- Job: the last piece of a small robot arm. It joins the customer's gripper to the output of the last reducer.
- Datum: the output's end face, z = 0, with z toward the tool.
- Reducer output: 24 mm across, four M3 threads 7.5 mm deep on a 12.5 mm circle at 0°, 90°, 180° and 270°. A 2 mm dowel stands 3 mm out, 7.5 mm from the axis at 45°.
- The reducer's fixed case begins at z = -2.5.
- Tool side: ISO 9409-1-31.5-4-M5, its face at z = 10.5. The standard's locating pin lies at 0°.
- A 3 mm gauge pin must enter radially at 180°, at z = 1.5, to set the axis's zero.
- Load: 3 kg with its centre of gravity within 50 mm of the tool face's centre; 8.3 N m peak about the axis.
- Grippers are changed often. Dry indoor use.
- 400 a year.

Frequent tool changes wear threads, and the room behind the tool face is short, so I choose C45 steel. The piece is round, so it is turned in two chuckings, then drilled and blackened.

The standard fixes the 40 mm pilot, the 20 mm recess 6 mm deep and the M5 holes. A socket 2 mm deep centres the flange on the output and stays 0.5 mm off the fixed case. M5 holes through the full 12.5 mm would open toward that case, and a screw that reached more than 13 mm into the flange would press on it and jam the axis. The holes are therefore blind: threaded 8 mm deep, 1.6 times the screw's diameter, and drilled 10.4 mm, which leaves 0.8 mm of steel before the drill's point. A screw that is too long binds at the thread's end before it clamps the tool, so the arm's manual must limit the tool's screws to 8 mm in the flange.

The four M3 heads must not stand in the recess, where a tool's spigot goes. They sink into 6 mm counterbores, 3 mm deep, which leaves 1.5 mm of steel under each head. At 2 N m each screw pulls about 3.3 kN, so friction holds 4 × 3.3 kN × 0.15 × 6.25 mm = 12.4 N m against the 8.3 N m peak. That margin shrinks as the joint settles. The dowel hole only clocks the flange. The edges of the 42 mm rim are broken by 0.3 mm for the hands that change tools.

The part in CadQuery (millimetres):

```python
"""Tool flange. Here z = 0 is the wrist centre: the reducer's output ends at z = 76.5, and the tool's face is at z = 87."""

import math
import cadquery as cq

TOOL = 87  # wrist centre to the flange's face
LEAD_IN = 0.5
SLIP = 0.03  # added to the dowel's hole
CLEAR = {3: 3.4, 4: 4.5, 5: 5.5, 6: 6.6}


def polar(r, angle, at=(0, 0)):
    return at[0] + r * math.cos(math.radians(angle)), at[1] + r * math.sin(math.radians(angle))


class R6:
    """strain wave reducer, sealed unit 11, 50 to 1, 3.5 N m, with Oldham hub for a 6 mm shaft"""

    flange = 4
    out_d, out_z = 24, 11.5
    out_pcd, out_n, out_m = 12.5, 4, 3


J6_DOWEL = (2, 6)


class ZERO:
    pin = 3  # diameter of the gauge pin that sets the axis's zero


ADAPTER_END = 61
J6_FACE = ADAPTER_END + R6.flange + R6.out_z


class J6_ZERO:
    """Radial holes at 180°, one in this flange and one in the adapter behind the reducer, so far from the wrist centre, for a gauge with two pins"""

    flange, depth = 78, 4


class FLANGE:
    """ISO 9409-1-31.5-4-M5"""

    d = 42
    pilot, pilot_h = 40, 5
    recess, recess_h = 20, 6
    pcd = 31.5
    m, thread, core, drilled = 5, 8, 4.2, 10.4  # its M5 holes are blind, to keep long screws off the reducer's case
    pin, pin_h = 5, 7
    socket, edge = 2, 0.3


FLANGE_BORE = 4.5


class FLANGE_WELL:
    """Counterbores sink the output screws' heads in the recess's floor"""

    d = 6
    floor = TOOL - FLANGE.recess_h - R6.out_m


def output_dowel(r, way=1):
    """Where a reducer's dowel stands; way: -1 seen from behind its output."""
    return polar(r.out_pcd / 2 + 1.25 * (r is R6), way * 180 / r.out_n)


def flange_profile():
    f, back = FLANGE, J6_FACE - FLANGE.socket
    pilot, shoulder = (f.pilot - 0.02) / 2, TOOL - f.pilot_h
    return [(FLANGE_BORE / 2, J6_FACE), (R6.out_d / 2, J6_FACE), (R6.out_d / 2, back + f.edge), (R6.out_d / 2 + f.edge, back), (f.d / 2 - f.edge, back), (f.d / 2, back + f.edge),
            (f.d / 2, shoulder - f.edge), (f.d / 2 - f.edge, shoulder), (pilot, shoulder), (pilot, TOOL - LEAD_IN), (pilot - LEAD_IN, TOOL),
            (f.recess / 2 + LEAD_IN, TOOL), (f.recess / 2, TOOL - LEAD_IN), (f.recess / 2, TOOL - f.recess_h), (FLANGE_BORE / 2, TOOL - f.recess_h)]


tool_face = cq.Workplane("XY", origin=(0, 0, TOOL))
recess_floor = cq.Workplane("XY", origin=(0, 0, TOOL - FLANGE.recess_h))
zero_side = cq.Workplane("YZ", origin=(-FLANGE.d / 2, 0, J6_ZERO.flange))

flange = (
    cq.Workplane("XZ")
    .polyline(flange_profile())
    .close()
    .revolve(360, (0, 0, 0), (0, 1, 0))
    .copyWorkplane(tool_face)
    .polarArray(FLANGE.pcd / 2, 45, 360, 4)
    .hole(FLANGE.m, FLANGE.thread)
    .polarArray(FLANGE.pcd / 2, 45, 360, 4)
    .hole(FLANGE.core, FLANGE.drilled)
    .pushPoints([(FLANGE.pcd / 2, 0)])
    .hole(FLANGE.pin, FLANGE.pin_h)
    .copyWorkplane(recess_floor)
    .polarArray(R6.out_pcd / 2, 0, 360, R6.out_n)
    .cboreHole(CLEAR[R6.out_m], FLANGE_WELL.d, TOOL - FLANGE.recess_h - FLANGE_WELL.floor)
    .pushPoints([output_dowel(R6)])
    .hole(J6_DOWEL[0] + SLIP)
    .copyWorkplane(zero_side)
    .circle(ZERO.pin / 2)
    .cutBlind(J6_ZERO.depth)
)

result = flange
```
